- Joins a robot's tilting mast to its fixed hinge shaft; two per robot, so 100 a year.
- Datum: the shaft's axis, and the leaf's middle along it.
- Shaft: 12 mm, with two flanged polymer bushes, 12 x 14 x 17 mm, flanges 1 mm thick, one from each side.
- A pedestal's face stands 19 mm outboard of the middle.
- Mast: flat rear face 29 mm from the axis and 66 mm high, centred on it, with M6 threads 51 mm to either side and 18 mm above and below.
- A cable gland, M12 x 1.5, screws in 32 mm to one side and 19 mm below the axis.
- The mast tilts by 90 degrees. A jam pulls or pushes with about 8 kN.
- Rain and road dirt.

A plate with a knuckle on it could be welded, but the bore must stay parallel to the mast's face. I mill both from one block of 6061 and ream the bush seat in a jig.

The knuckle is 35.6 mm wide. With a 1 mm flange it reaches 18.8 mm from the middle, which leaves 0.2 mm of play at the pedestal. It has a 16 mm radius round the 14 mm seat, so 8 kN gives only about 12 MPa beside the hole. Above and below, 6.5 mm fillets lead it into the plate.

The plate bends more. It is 122 x 64 mm and 8 mm thick. Under a pull each pair of bolts holds 4 kN, 33 mm from the knuckle's side. That is 132 N m, or about 193 MPa, against a yield near 276 MPa. The plate stays inside the 66 mm face, and its thickness also gives the gland five turns of thread. Powder coating covers it outside the seat.

CAD program (CadQuery, mm):

```python
"""Hinge leaf. The origin lies on the mast's rear face, 29 mm from the shaft's axis; x runs along the shaft, y up with the mast folded, z toward the shaft."""

import math
import cadquery as cq

CLEAR = {3: 3.4, 4: 4.5, 5: 5.5, 6: 6.6, 8: 9}  # ISO 273 medium
BAR_Y = 295
HINGE_Y = -BAR_Y
PANEL_REAR = -266
BUSH_D = 14
LEAF_X, LEAF, KNUCKLE_W, KNUCKLE_R, ROOT_FILLET, LEAF_SCREWS = 94, (122, 64, 8), 35.6, 16, 6.5, (102, 36)
GLAND_X = 62
GLAND_W = -19

LEAF_REACH = PANEL_REAR - HINGE_Y


def knuckle_section():
    """A round head on two flanks."""
    foot = LEAF[2]
    root = KNUCKLE_R + ROOT_FILLET
    bulge = ROOT_FILLET * math.sqrt(0.5)
    mid = (root - bulge, foot + ROOT_FILLET - bulge)
    return (
        cq.Workplane("YZ")
        .moveTo(-root, 0)
        .lineTo(root, 0)
        .lineTo(root, foot)
        .threePointArc(mid, (KNUCKLE_R, foot + ROOT_FILLET))
        .lineTo(KNUCKLE_R, LEAF_REACH)
        .threePointArc((0, LEAF_REACH + KNUCKLE_R), (-KNUCKLE_R, LEAF_REACH))
        .lineTo(-KNUCKLE_R, foot + ROOT_FILLET)
        .threePointArc((-mid[0], mid[1]), (-root, foot))
        .close()
        .moveTo(0, LEAF_REACH)
        .circle(BUSH_D / 2)
    )


leaf = (
    cq.Workplane("XY")
    .box(*LEAF, centered=(True, True, False))
    .edges("|Z")
    .fillet(2)
    .faces(">Z")
    .workplane(origin=(0, 0, 0))
    .rarray(*LEAF_SCREWS, 2, 2)
    .hole(CLEAR[6])
    .pushPoints([(GLAND_X - LEAF_X, GLAND_W)])
    .hole(12)  # M12 x 1.5
    .union(knuckle_section().extrude(KNUCKLE_W / 2, both=True))
)

result = leaf
```
